A bellows seals the rod that enters a vacuum gate valve from its actuator. This part joins the bellows' fixed end to the valve's wall, and carries the actuator.

Centred on the rod, with the wall's face as datum:

- Wall: smooth face round a 32 mm port, four M6 threads at (±20, ±40) mm, and two 4 mm dowel holes at (20, 25) and (-20, -25).
- Bellows: 50 mm outside, 32 mm inside, of 0.13 mm stainless foil. It starts 7 mm from the wall and is to be welded on.
- Actuator: an insulating plate and a housing foot, both 64 x 96 mm, start at 12 mm. The housing must line up with the wall, and come off without venting the valve. Its screws pass at (0, ±40). Plate and foot have 11 mm holes in line with the wall's M6 threads, as room for screw heads. The foot has two 4 mm dowel holes in line with the wall's, and the plate lets the dowels through.
- Force: 4.85 kN toward the wall as the gate locks; opening reverses it.
- Helium leak below 1e-9 mbar l/s; bake at 150 °C.
- The joint to the wall must be remade at services.
- Output: 120 a year.

Foil of 0.13 mm can't be welded straight to a thick plate, which would draw the heat away while the foil burned through. So a groove is cut round the bore, and leaves a lip 0.6 mm thick and 1.5 mm high that melts along with the foil. The lip stands in a 52 mm recess, 5 mm deep, which puts the bellows' end 7 mm from the wall.

The wall's side has an O-ring groove 2.25 mm deep for a 3 mm cord. That is 25% of squeeze, set by metal on metal, and a new ring remakes the joint. The groove's inner wall supports the ring, since the air pushes it inward.

The two joints are separate. Four M6 screws hold the flange to the wall, while the housing's two M8 screws end in threads in the flange, outside the O-ring. The actuator can leave while the seal stays tight.

Two 4 mm dowels are pressed through, and line up the wall on one side and the housing on the other.

Milled 304L welds well and bears the bake.

CAD program (FreeCAD, mm):

```python
"""Bellows flange. Seals on the drive wall at z = 0; its dowels line the housing up with the wall. The bellows is welded to a thin lip round the bore."""

import FreeCAD as App
import Part
from FreeCAD import Vector

PRESS = 0.02
GROOVE_W = 4.2
GROOVE_DEPTH = 2.25
SECTION, FOOT_L, FOOT_T, FOOT_R, FOOT_PITCH, FOOT_RING = 64, 96, 12, 4, (40, 80), 38
HOUSING_SCREWS = [(0, 40), (0, -40)]
FOOT_DOWEL_D = 4
FOOT_DOWELS = [(20, 25), (-20, -25)]
BELLOWS_BORE = 32
BELLOWS_SINK = 5
LIP_T = 0.6
LIP_H = 1.5
GUIDE_D = 52
CLEAR = {2: 2.4, 3: 3.2, 4: 4.5, 5: 5.5, 6: 6.6, 8: 9}


def grid(pitch_x, pitch_y):
    return [(sx * pitch_x / 2, sy * pitch_y / 2) for sx in (1, -1) for sy in (1, -1)]


def drill(d, depth, at=(0, 0)):
    """A hole from the top of the flange down."""
    return Part.makeCylinder(d / 2, depth, Vector(at[0], at[1], FOOT_T - depth))


def tube(bore, outside, z0, z1):
    outer = Part.makeCylinder(outside / 2, z1 - z0, Vector(0, 0, z0))
    return outer.cut(Part.makeCylinder(bore / 2, z1 - z0, Vector(0, 0, z0)))


def groove(ring, z):
    """The face groove for an O-ring of that bore, from z upward; the ring lies against the vacuum side."""
    return tube(ring, ring + 2 * GROOVE_W, z, z + GROOVE_DEPTH)


lip, floor = BELLOWS_BORE + 2 * LIP_T, FOOT_T - BELLOWS_SINK

flange = Part.makeBox(SECTION, FOOT_L, FOOT_T, Vector(-SECTION / 2, -FOOT_L / 2, 0))
corners = [e for e in flange.Edges if e.BoundBox.ZLength > FOOT_T / 2]
flange = flange.makeFillet(FOOT_R, corners)

cutters = [
    groove(FOOT_RING, 0),
    tube(lip, lip + 2 * GROOVE_W, floor - LIP_H, floor),
    drill(GUIDE_D, BELLOWS_SINK),
    drill(BELLOWS_BORE, FOOT_T),
]
cutters += [drill(CLEAR[6], FOOT_T, at) for at in grid(*FOOT_PITCH)]
cutters += [drill(8, FOOT_T, at) for at in HOUSING_SCREWS]
cutters += [drill(FOOT_DOWEL_D - PRESS, FOOT_T, at) for at in FOOT_DOWELS]
for cutter in cutters:
    flange = flange.cut(cutter)

result = flange.removeSplitter()
Part.show(result)
```
